This is the middle of a servo motor's frame. It holds the stator, joins the two end shields and carries heat away. Depths run from its front face.

- Stator: steel, 128.2 mm outside, 101.5 mm long, front face at 31.5 mm. It must not turn under 48.6 N m with the frame at 115 °C.
- End shields: joint faces at 0 and 160.5 mm, each with a 127.92 mm spigot 6 mm long and an O-ring.
- Front screws: eight M5 at (±42.5, ±65.5) and (±65.5, ±42.5), reaching 13 mm in.
- Rear screws: four M4 at (±64.5, 35.5) and (±35.5, −64.5), reaching 12 mm in.
- Mounting screws: M10 with 16 mm heads at (±58.3, ±58.3), reached by a key along the whole length.
- Room: inside the 144 mm square of the front flange.
- Quantity: 3,000 a year.

The outside can stay constant from end to end, so I extrude it in 6063-T6, saw it and bore it. Hollow corners with walls 48.5 mm from the centre lines leave 1.8 mm beside the M10 heads.

The stator seat is bored to 128 mm, which gives 0.2 mm of interference. Aluminium outgrows steel by 0.00146 mm per kelvin at this diameter, so about 0.06 mm remains at 115 °C. Even 1 MPa of pressure then holds 0.15 × π × 128 × 101.5 × 64 N mm, about 390 N m, and no key is needed.

A 126.5 mm step ends at 31.5 mm and stops the stator as it enters from the rear. The 125 mm extruded bore leaves stock for every cut. Lead-ins at both ends protect the O-rings.

The tapped holes have 15 mm of thread. The M5 holes keep 3 mm of metal to the outside. Four grooves run down the sides and leave 4 mm of wall over the stator.

CAD program (CadQuery, mm):

```python
"""Housing."""

from math import hypot, radians, tan
import cadquery as cq

LAND_Z = 15.5
FRONT_SCREW = (42.5, 65.5)
SPIGOT_L = 6
LEAD_IN = 0.5
HOUSING, HOUSING_END = 142, 176
HOUSING_L = HOUSING_END - LAND_Z
LOBE, CORNER_ROOT_R, TOP_EDGE_R, SIDE_EDGE_R = 48.5, 8, 6, 2.5
FLUTE_FROM, FLUTE_TO, FLUTE_SLOPE, FLUTE_FLOOR_R = 16.5, 34.5, 30, 68
STATOR_SEAT_D, STATOR_STOP_D, EXTRUDED_BORE = 128, 126.5, 125
END_TAP_DEPTH, END_TAP_DRILL = 15, 19
REAR_SCREW = (64.5, 35.5)
STACK_Z = 47
TAP_SIZE = {3: 2.5, 4: 3.3, 5: 4.2, 10: 8.5}
FRONT_SCREWS = [(sx * a, sy * b) for a, b in (FRONT_SCREW, FRONT_SCREW[::-1]) for sx in (1, -1) for sy in (1, -1)]
REAR_SCREWS = [(s * x, y) for x, y in (REAR_SCREW, (REAR_SCREW[1], -REAR_SCREW[0])) for s in (1, -1)]


def slope(angle):
    return tan(radians(angle))


def turned(*corners):
    """A solid revolved about Z from the corners (radius, z) of its half section."""
    return cq.Workplane("XZ").polyline(corners).close().revolve(360, (0, 0, 0), (0, 1, 0))


def tapped(size, thread, drill):
    """A blind tapped hole down -Z, with its drill's point."""
    core = TAP_SIZE[size] / 2
    return turned((0, 0), (size / 2, 0), (size / 2, -thread), (core, -thread), (core, -drill), (0, -drill - core * slope(20)))


def cross_body():
    """The square with hollow corners that clears the mounting bolts."""
    cross = (
        cq.Workplane("XY")
        .rect(HOUSING, 2 * LOBE)
        .extrude(HOUSING_L)
        .union(cq.Workplane("XY").rect(2 * LOBE, HOUSING).extrude(HOUSING_L))
    )
    for x, y, radius in ((LOBE, LOBE, CORNER_ROOT_R), (LOBE, HOUSING / 2, TOP_EDGE_R), (HOUSING / 2, LOBE, SIDE_EDGE_R)):
        cross = (
            cross.edges("|Z")
            .filter(lambda e: hypot(abs(e.Center().x) - x, abs(e.Center().y) - y) < 0.01)
            .fillet(radius)
        )
    return cross


def housing_extrusion():
    side = HOUSING / 2
    depth = (FLUTE_TO - FLUTE_FROM) / (1 + slope(FLUTE_SLOPE))
    flutes = (
        cq.Workplane("XY")
        .polyline([(side + 1, FLUTE_FROM - 1), (side + 1, FLUTE_TO + slope(FLUTE_SLOPE)), (side - depth, FLUTE_FROM + depth)])
        .close()
        .extrude(HOUSING_L)
        .cut(cq.Workplane("XY").circle(FLUTE_FLOOR_R).extrude(HOUSING_L))
        .edges("|Z")
        .filter(lambda e: e.Center().x < side)
        .fillet(2)
        .mirror("XZ", union=True)
        .mirror("YZ", union=True)
    )
    return (
        cross_body()
        .cut(flutes)
        .edges("|Z")
        .filter(lambda e: abs(abs(e.Center().x) - side) < 0.01 and abs(e.Center().y) < FLUTE_TO + 1)
        .fillet(0.5)
        .cut(cq.Workplane("XY").circle(EXTRUDED_BORE / 2).extrude(HOUSING_L))
    )


def housing_bore():
    """Front to rear: the shield's seat, a ramp to the shoulder that stops the stator, and the stator's seat."""
    seat, stop, shoulder = STATOR_SEAT_D / 2, STATOR_STOP_D / 2, STACK_Z - LAND_Z
    return [(seat + LEAD_IN, 0), (seat, 2 * LEAD_IN), (seat, SPIGOT_L + 1.5), (stop, SPIGOT_L + 4), (stop, shoulder), (seat, shoulder),
            (seat, HOUSING_L - 2 * LEAD_IN), (seat + LEAD_IN, HOUSING_L)]


housing = housing_extrusion().cut(turned((0, 0), *housing_bore(), (0, HOUSING_L)))

front_hole = tapped(5, END_TAP_DEPTH, END_TAP_DRILL).rotate((0, 0, 0), (1, 0, 0), 180)
for x, y in FRONT_SCREWS:
    housing = housing.cut(front_hole.translate((x, y, 0)))

rear_hole = tapped(4, END_TAP_DEPTH, END_TAP_DRILL)
for x, y in REAR_SCREWS:
    housing = housing.cut(rear_hole.translate((x, y, HOUSING_L)))

result = housing
```
